Under the rear of a robot base, a cross member must carry two side plates to the rear feet and also close the front and ends of the 1,505 mm wide wing. Measured from the base's centreline, the side plates land on it at 371.5 mm each side and the feet stand at 660 mm, in the deck, 89 mm behind the member's front face. One foot may push up with 2 kN. The deck is 5 mm S235, and its underside is 195 mm above the floor. Behind the member's front face, a bolted beam begins at 176 mm. Two M5 screw tips come 1 mm through the deck right over the member, 200 mm each side of centre. Two leads of 7 and 4 mm cross it on the centreline, 180 mm above the floor, in a bush for a 20 mm hole. 200 a year, indoors.

Load and cover can share one piece of 3 mm S235, cut by laser and bent at both ends into a wide channel.

The web is 190 mm high, from the deck down to 5 mm above the floor. A foot's 2 kN acts 288.5 mm outside the side plate, so the bending moment is 577 N m. The web's section modulus is 3 x 190² / 6 = 18,050 mm³, which gives 32 MPa. At the leads' hole about 12,300 mm³ remain and the stress is 47 MPa, even without help from the deck welded along its top.

The deck is needed all the same. Each foot stands 87.5 mm behind the web's middle, so its 2 kN also twists the member with 175 N m. In the web alone that would mean about 300 MPa of shear, too much for S235. The deck takes it in bending: over the 743 mm between the side plates its section modulus is 743 x 5² / 6 = 3,096 mm³, and the 350 N m of both feet give 113 MPa on average, about half the yield stress.

The ends turn back 173 mm and close the wing's sides, stopping 3 mm short of the beam. Two notches in the top edge, 12 mm wide and 5 mm deep, clear the screw tips. The 20 mm hole for the leads lies 15 mm below the top edge, at the centreline. Both bends go the same way with a 3 mm inside radius.

The model, in build123d:

```python
"""Wing skirt. From one wing's corner to the other, and back toward the bolted beam at each end. It is the beam by which the side plates rest on the rear feet.
The origin is the middle of the web's front face, 100 mm above the floor; x runs across the base, y up and z to the rear."""

import math
from build123d import *

BASE_H = 200
WING_X, WING_W = 1456, 1505
DECK_T, SKIRT_T = 5, 3
SKIRT_Z = 5  # the skirts end this far above the floor
SKIRT_H = BASE_H - DECK_T - SKIRT_Z
BEAM_TUBE = (80, 100, 3)
BEAM_X = 1672
FRAME_SCREWS = 200  # from the middle
SCREW_NOTCH_W, SCREW_NOTCH_H = 12, 5  # in the wing skirt's top edge, under the tips of the two M5 screws
WING_PORT_Z = 180
DUCT_HOLE = 20


def outline(points, plane=Plane.XY):
    return Face(Wire.make_polygon([plane.from_local_coords(p) for p in points]))


def slab(plane, points, t):
    """A flat of sheet on the plane."""
    extrude(outline(points, plane), t, dir=plane.z_dir)


def pierce(plane, t, rounds=(), windows=()):
    """Cut-outs in a flat: rounds are (x, y, diameter), windows (x, y, width, height)."""
    cuts = [Face(Wire.make_circle(d / 2, Plane(plane.from_local_coords((x, y)), z_dir=plane.z_dir))) for x, y, d in rounds]
    cuts += [outline(oblong(x - w / 2, x + w / 2, y - h / 2, y + h / 2), plane) for x, y, w, h in windows]
    extrude(cuts, t, dir=plane.z_dir, mode=Mode.SUBTRACT)


def oblong(x0, x1, y0, y1):
    return [(x0, y0), (x1, y0), (x1, y1), (x0, y1)]


def bend_radius(t):
    return t if t < 5 else 1.2 * t


def setback(t, angle=90):
    """From the outer corner of a bend to where the flat ends."""
    return (bend_radius(t) + t) * math.tan(math.radians(abs(angle)) / 2)


def bend(plane, a, b, angle, t):
    """Bends the sheet at its edge a-b, which has the metal on its left, toward the plane's z if the angle is positive.
    Gives the plane of the next flat: its origin in the middle of the bend's end, y leading away from it, x toward a."""
    a, b = plane.from_local_coords(a), plane.from_local_coords(b)
    along, up = (a - b).normalized(), plane.z_dir
    axis = Axis((a + b) / 2 + up * (bend_radius(t) + t if angle > 0 else -bend_radius(t)), along if angle > 0 else -along)
    add(Solid.revolve(Face(Wire.make_polygon([a, b, b + up * t, a + up * t])), abs(angle), axis))
    turn = Axis((0, 0, 0), axis.direction)
    return Plane(axis.position + ((a + b) / 2 - axis.position).rotate(turn, abs(angle)), x_dir=along, z_dir=up.rotate(turn, abs(angle)))


def flange(plane, a, b, angle, t, length):
    """A bend and a plain flat of that length after it."""
    leg, half = bend(plane, a, b, angle, t), math.dist(a, b) / 2
    slab(leg, oblong(-half, half, 0, length), t)
    return leg


reach, half = WING_W / 2 - setback(SKIRT_T), SKIRT_H / 2
with BuildPart() as skirt:
    slab(Plane.XY, oblong(-reach, reach, -half, half), SKIRT_T)
    for side in (1, -1):
        flange(Plane.XY, (side * reach, -side * half), (side * reach, side * half), 90, SKIRT_T, BEAM_X - BEAM_TUBE[0] / 2 - 3 - WING_X - setback(SKIRT_T))
    notches = [(side * FRAME_SCREWS, half, SCREW_NOTCH_W, 2 * SCREW_NOTCH_H) for side in (1, -1)]
    pierce(Plane.XY, SKIRT_T, [(0, WING_PORT_Z - SKIRT_Z - half, DUCT_HOLE)], notches)

result = skirt.part
```
